Between copper on a 325 V bus and an earthed iron stack stands one slot liner. Twelve go into each motor, 60,000 a year.

The slot, measured from the motor's axis:
- 134 mm long, between two poles 30° apart, each 7.5 mm wide.
- Pole shoes begin at radius 34 mm and reach 7.1 mm from the centreline on one pole and 5.2 mm on the other.
- The back is two flats that meet at radius 43.5 mm. Inside corners have 0.7 mm radius.
- After winding, a wedge of 0.25 mm paper shuts the slot. Its two wings lie between the coils and the shoes, and start 4.6 mm from each pole's centreline.

The liner must:
- keep at least 3 mm of surface between wire and iron at the stack's ends, where a 2.2 mm insulating plate with the same slot lies;
- cover the shoes' backs, yet leave 3 mm for a 2 mm winding needle;
- stand a winding at 105 °C and soak up varnish;
- take little room from the copper.

A folded sheet insulates with far less thickness than a moulded sleeve, so I use 0.25 mm paper: polyester film for the voltage, between two fleeces that take up the varnish. It is rated for 155 °C.

The paper is cut and folded to follow the slot: lip, flank, two-part back, flank, lip. It lies 0.05 mm off the iron, so it slides in from the end. Folds have a 0.4 mm inside radius.

At 140.4 mm long, it stands 3.2 mm proud at each end. That gives the surface distance, and also passes the 2.2 mm plate by 1 mm.

The lips turn in behind the shoes and end 7.4 mm from each pole's centreline. That is just past the wider shoe, so no iron edge faces the wire. Between the two lips 3.3 mm stays open for the needle.

The lips alone don't insulate that opening: round a lip's edge it is only 0.3 + 0.25 = 0.55 mm from its inner face to the wider shoe. The wedge's wings overlap the lips by 7.4 - 4.6 = 2.8 mm, which makes the way from wire to iron 0.25 + 2.8 + 0.25 + 0.3 = 3.6 mm. No motor may be powered without its wedges.

The part in build123d (millimetres):

```python
"""Slot liner."""

import math
from build123d import *

CORE_DRAFT = 2.5
SHEET = 0.5
STATOR_SHEETS = 268
STACK_L = SHEET * STATOR_SHEETS
POLES = 12
POLE_W = 7.5
SHOE = 34
SLOT_BACK = 43.5
POLE_PITCH = 360 / POLES
PAPER_T, PAPER_PLAY, FOLD_R = 0.25, 0.05, 0.4  # the paper's thickness, its play to the iron, and the inside radius of its folds
LINER_LIP = 7.4
LINER_PROUD = 3.2
LINER_L = STACK_L + 2 * LINER_PROUD


def lean(depth, angle=CORE_DRAFT):
    return depth * math.tan(math.radians(angle))


def turned(point, angle):
    """A point, with its corner radius if it has one, turned about the axis."""
    c, s = math.cos(math.radians(angle)), math.sin(math.radians(angle))
    return (point[0] * c - point[1] * s, point[0] * s + point[1] * c, *point[2:])


def slot_back(inset, y):
    """A point of the slot's back, y from the middle of the pole along +X, and moved into the slot by inset."""
    facing = (POLE_PITCH / 2 + math.degrees(math.asin(POLE_W / 2 / SLOT_BACK))) / 2
    out = SLOT_BACK * math.cos(math.radians(POLE_PITCH / 2 - facing)) - inset
    return out / math.cos(math.radians(facing)) - lean(y, facing), y


def both_halves(half, middle=()):
    """Points about the slot's middle line, from those of the half that lies below it."""
    return [*half, *middle, *[(x, -y) for x, y in half[::-1]]]


def liner_path():
    """The middle of the paper, from lip to lip."""
    inset = PAPER_PLAY + PAPER_T / 2
    shoe, flank = SHOE + inset, POLE_W / 2 + inset
    return both_halves([turned(p, -POLE_PITCH / 2) for p in [(shoe, LINER_LIP), (shoe, flank), slot_back(inset, flank)]], [(SLOT_BACK - inset, 0)])


def paper_section(path):
    with BuildSketch() as paper:
        with BuildLine():
            FilletPolyline(*path, radius=FOLD_R + PAPER_T / 2)
        trace(line_width=PAPER_T)
    return paper.sketch


path = liner_path()

with BuildPart() as paper:
    extrude(paper_section(path), amount=LINER_L, dir=(0, 0, 1))

result = paper.part
```
